Four guide posts hang under a lifting deck, each held by one M10 class 10.9 screw from inside a square tube. The screw is tightened to 37 kN. Its hole in the tube's lower wall is 13 mm, so that the post can be lined up first, and the screw's head, 16 across and 10 high, would sink into the edge. Put something between them.

Datum is the inner face of that lower wall, on the screw's axis. The tube is stainless 304, which yields at about 205 MPa. There is 25.4 mm up to the other wall, which has a 23 mm hole above the screw; your part goes in through it. Dry and indoors. Volume: 160 a year.

Resting directly on the 13 mm hole, the head would press 37 kN onto 68 mm², or 540 MPa, far beyond the tube's yield. A disc of 22 mm, the largest that drops easily through the 23 mm access hole, spreads this over 247 mm²: 150 MPa.

Under the head itself the ring from 12 to 16 mm still sees about 420 MPa. Soft stainless would sink there, so the washer is wear steel of 450 HB, which bears it. At 4.76 thick it bridges the gap round the screw, and with the head it takes 14.8 of the 25.4 mm of height.

The 10.5 bore keeps it close to the screw's centre. The fillet under an M10 head, though, may be up to 11.2 mm across. The washer is harder than the screw, and a plain edge would notch it there. So both ends of the bore have a 90 degree countersink to 12 mm, and the washer can go in either way up.

It is laser-cut from plate, countersunk, tumbled and blackened.

The part in CadQuery (millimetres):

```python
"""Post washer."""

import cadquery as cq

POST_WASHER_D, POST_WASHER_BORE, POST_WASHER_T = 22, 10.5, 4.76  # bridges the 13 mm hole, and spreads the screw's 37 kN to 150 MPa on the tube's lower wall
POST_WASHER_SINK = 12  # clears the fillet under the screw's head, which may be 11.2 across

result = (
    cq.Workplane("XY")
    .circle(POST_WASHER_D / 2)
    .circle(POST_WASHER_BORE / 2)
    .extrude(POST_WASHER_T)
    .edges(cq.selectors.RadiusNthSelector(0))
    .chamfer((POST_WASHER_SINK - POST_WASHER_BORE) / 2)  # both ends of the bore
)
```
